The lift of a spraying robot hangs on a T5 belt, 16 mm wide and 2.2 mm thick over its teeth. Four idle rollers guide it: two turn it at the ends of the mast with the teeth inward, and two press on its smooth back beside the drive pulley. Please design one roller for all four places, twenty a year.

The axle stands still in a fork whose slot is 24 mm wide and whose floor is 20 mm from the axle's centre. Two sealed 688 bearings, 8 x 16 x 5 mm, go between axle and roller. They sit on a shouldered sleeve over the 5 mm axle, which keeps the roller within 0.5 mm of the slot's middle. At the mast's ends the belt's outer face must run 17 mm from the axle's centre, in line with the carriage.

Expect 300 N on the axle and about 60 rpm. The belt must not wander off, even when lime gets between it and the roller.

The 17 mm belt line fixes the tread: 17 - 2.2 = 14.8 mm radius. The tread is smooth, so it serves the toothed face and the back alike. It is 18 mm wide for a 16 mm belt, and 1.5 mm rims on both sides rise to 17 mm radius, level with the belt's outer face, to keep it from wandering.

Over the rims the roller is 21 mm wide, which leaves 1.5 mm on each side in the fork, and the rims clear its floor by 3 mm.

Since the roller turns and the axle doesn't, the outer rings are the ones to press. Each seat is 15.99 mm across and 5 mm deep, so the bearing ends flush. A 14 mm bore joins the seats and leaves a 1 mm ledge against each outer ring. Under the tread there are still 6.8 mm of metal.

The roller is turned from 303 stainless bar and weighs about 91 g. In 6061 it would weigh only 31 g and be quicker to cut, but wet lime eats bare aluminium, and would pit the tread that the belt runs on. A seat is bored from each side.

The part in build123d (millimetres):

```python
"""Belt roller, turned from 303 stainless bar, which wet lime doesn't eat."""

from build123d import *

B688 = (8, 10.6, 16, 5)
SEAT = 0.01
T5_BACK = 1
T5_TOOTH = 1.2
BUSH_H = 17
ROLLER_R, ROLLER_RIM, ROLLER_W, ROLLER_TREAD = BUSH_H - T5_BACK - T5_TOOTH, 17, 21, 18
Z = Vector(0, 0, 1)


def turned(profile, start=(0, 0, 0), along=Z, mode=Mode.ADD):
    """Revolves a profile of (radius, height) about the line from start."""
    with BuildSketch(Plane(start, x_dir=Plane(start, z_dir=along).x_dir, z_dir=-Plane(start, z_dir=along).y_dir)) as outline:
        Polygon(*profile, align=None)
    revolve(outline.sketch, Axis(start, along), mode=mode)


ROLLER_SEAT_R, ROLLER_FLOOR, ROLLER_BORE = (B688[2] - SEAT) / 2, ROLLER_W / 2 - B688[3], 14
ROLLER_INSIDE = [(ROLLER_SEAT_R + 0.3, ROLLER_W / 2), (ROLLER_SEAT_R, ROLLER_W / 2 - 0.3), (ROLLER_SEAT_R, ROLLER_FLOOR), (ROLLER_BORE / 2, ROLLER_FLOOR)]

half = [(ROLLER_R, ROLLER_TREAD / 2), (ROLLER_RIM, ROLLER_TREAD / 2), (ROLLER_RIM, ROLLER_W / 2), *ROLLER_INSIDE]
with BuildPart() as roller:
    turned(half + [(r, -z) for r, z in reversed(half)])

result = roller.part
```
